- Ends the closing stroke of a fuse tube that is slammed shut with a stick, before the contacts are overrun.
- Datum: the insulator's upper end face and axis.
- Seat: the feet of two contact blades, top face 221.3 mm from the axis. They are 20 mm long, centred 34 mm inside the end face. Two M5 screws, 6 mm either side of the middle, go through them; both feet need to be clamped.
- The blades' legs bend upward from 14 mm either side of the middle.
- Tube: brass ferrule 30 mm across, 47 to 67 mm inside the end face. At rest its near side is 249 mm from the axis. It may travel 3 mm further. From 60 mm inside the end face on, a rib 6 mm wide stands 3 mm proud of that side.
- A 6 mm guide rod crosses with its centre 63 mm inside the end face.
- Blow: 300 N toward the axis.
- Yearly need 3,000, for outdoor use.

One bent piece of 3 mm steel does two jobs: its foot clamps the contact blades and its upright catches the tube. Laser and brake make it without tooling, and it is galvanised.

The foot is 20 × 26 mm. It covers both blade feet along their full length and stops 1 mm short of where their legs bend up. Two 5.5 mm holes take the screws.

The upright stands 54 mm inside the end face. There it meets the ferrule, and it clears the guide rod and the ferrule's rib by 4.5 mm each. Its top is 246 mm from the insulator's axis, which gives the 3 mm of overtravel.

Because the upright stands 10 mm beyond the edge of the foot, the blow bends the 12 mm strip between them: 300 N × 10 mm / 18 mm³ = 167 MPa, under half of S355's 355 MPa yield. In 2 mm sheet the same blow would give 375 MPa and bend it for good.

The model, in FreeCAD:

```python
"""Closing stop. Clamps the contact blades, and takes the blow of the closing tube.

The origin is the middle of the foot's underside, 34 mm inside the insulator's upper end face
and 221.3 mm from its axis. +x runs out toward the end face, +z away from the axis."""

import FreeCAD as App
import Part
from FreeCAD import Vector

STANDOFF = 264  # insulator's axis to the tube's
CLEAR = {3: 3.1, 5: 5.5, 8: 9}
LEAF_T, BACKING_T = 1.5, 0.8
SHELF_Z = 219
JAW_W = 20
JAW_SCREW_Y = 6
STOP_T, STOP_W, STOP_FOOT_W, STOP_X = 3, 12, 26, -20
OVERTRAVEL = 3  # of the tube, from rest to this stop
FERRULE_D = 30

STOP_Z, STOP_TOP = SHELF_Z + BACKING_T + LEAF_T, STANDOFF - FERRULE_D / 2 - OVERTRAVEL

# Foot, with rounded corners
foot = Part.makeBox(JAW_W, STOP_FOOT_W, STOP_T, Vector(-JAW_W / 2, -STOP_FOOT_W / 2, 0))
foot = foot.makeFillet(2, [e for e in foot.Edges if abs(e.Length - STOP_T) < 1e-6])

# Bent strip, with an inside radius of its thickness
left, right = STOP_X - STOP_T / 2, STOP_X + STOP_T / 2
height = STOP_TOP - STOP_Z
section = [
    (left, 0),
    (JAW_W / 2, 0),
    (JAW_W / 2, STOP_T),
    (right, STOP_T),
    (right, height),
    (left, height),
    (left, 0),
]
profile = Part.makePolygon([Vector(x, -STOP_W / 2, z) for x, z in section])
strip = Part.Face(profile).extrude(Vector(0, STOP_W, 0))
for corner, radius in ((Vector(right, 0, STOP_T), STOP_T), (Vector(left, 0, 0), 2 * STOP_T)):
    strip = strip.makeFillet(radius, [e for e in strip.Edges if e.CenterOfMass.isEqual(corner, 1e-6)])

stop = foot.fuse(strip).removeSplitter()
for y in (-JAW_SCREW_Y, JAW_SCREW_Y):
    stop = stop.cut(Part.makeCylinder(CLEAR[5] / 2, STOP_T + 2, Vector(0, y, -1)))

result = stop
Part.show(result)
```
